Each fixed tail fin of an underwater vehicle stands on two round spars, 40 mm in diameter, and this piece anchors them to the frame. It is welded to the forward face of a bulkhead. From that face the spars stand 55 and 185 mm forward, both pointing straight out from the hull's axis. They need support from 405 to 465 mm off that axis; threaded pads, 60 mm square, are welded on behind to hold them in.

At full speed the fin is pushed sideways with 3.7 kN, centred 830 mm from the hull's axis. The place is flooded with sea water. Twelve a year.

The fin's push tries to twist this piece about its length: 3.7 kN × 395 mm = 1.46 kNm. A solid 60 mm square bar of 6061 takes that at 33 MPa in shear, low enough for metal softened by the weld. It also gives each spar the full 60 mm of support, so sawn bar with two cross holes is all it takes.

The holes are 40.2 mm, a slip fit, so a damaged spar can be drawn and replaced. They leave 10 mm of wall on each side. Half the twist, from the farther spar, must pass the nearer hole through those walls: 0.73 kNm over 50 mm is 14.6 kN in each, or 25 MPa in shear.

A length of 240 mm leaves 35 mm of solid bar beyond each hole, which also keeps the nearer one away from the weld.

The model, in build123d:

```python
"""Spar block. Z runs forward from the bulkhead's face, X outward from the bar's middle, which lies 435 mm off the hull's axis."""

from collections import namedtuple
from build123d import *

PLATE = 20
FIN_BULKHEAD_X = 1075
TAIL_BULKHEAD_X = 2290
SPAR_X = (1150, 1280)
SPAR = 40
SPAR_BLOCK = (60, 60, 240)
X = Vector(1, 0, 0)
LOW = (Align.CENTER, Align.CENTER, Align.MIN)
Bore = namedtuple("Bore", "at along d depth tap tap_depth pitch sink ream", defaults=(0, 0, 0, 0, 0))


def drilled(at, along, d, depth):
    return Bore(Vector(at), Vector(along), d, depth)


def spun(points):
    """The solid that a half section of (radius, z) points gives about Z."""
    return Solid.revolve(Face(Wire.make_polygon([(r, 0, z) for r, z in points])), 360, Axis.Z)


def drill(holes):
    """Cuts the holes from the piece that is being built."""
    cutters = []
    for h in holes:
        r, mouth = (h.ream or h.d) / 2, (h.tap or h.ream or h.d) / 2
        points = [(h.sink / 2, -2), (h.sink / 2, 0), (mouth, h.sink / 2 - mouth)] if h.sink else [(mouth, -2)]
        points += [(mouth, h.tap_depth), (r, h.tap_depth)] if h.tap else []
        cutters.append(spun([(0, -2), *points, (r, h.depth), (0, h.depth + 0.6 * r)]).moved(Location(Plane(h.at, z_dir=h.along))))
    if cutters:
        add(cutters, mode=Mode.SUBTRACT)


def finished(builder, holes=(), **features):
    """The built piece, with the features that its programs are written from."""
    piece = builder.part
    piece.holes = list(holes)
    for key, value in features.items():
        setattr(piece, key, value)
    return piece


def bar(w, h, length, holes=()):
    """A length of rectangular bar along Z."""
    with BuildPart() as part:
        Box(w, h, length, align=LOW)
        drill(holes)
    return finished(part, holes, stock=dict(type="rect", w=w, h=h), ends=(0, length))


FIN_SPAN = (FIN_BULKHEAD_X + PLATE, TAIL_BULKHEAD_X)

result = bar(*SPAR_BLOCK, [drilled((SPAR_BLOCK[0] / 2, 0, x - FIN_SPAN[0]), -X, SPAR + 0.2, SPAR_BLOCK[0] + 10) for x in SPAR_X])
```
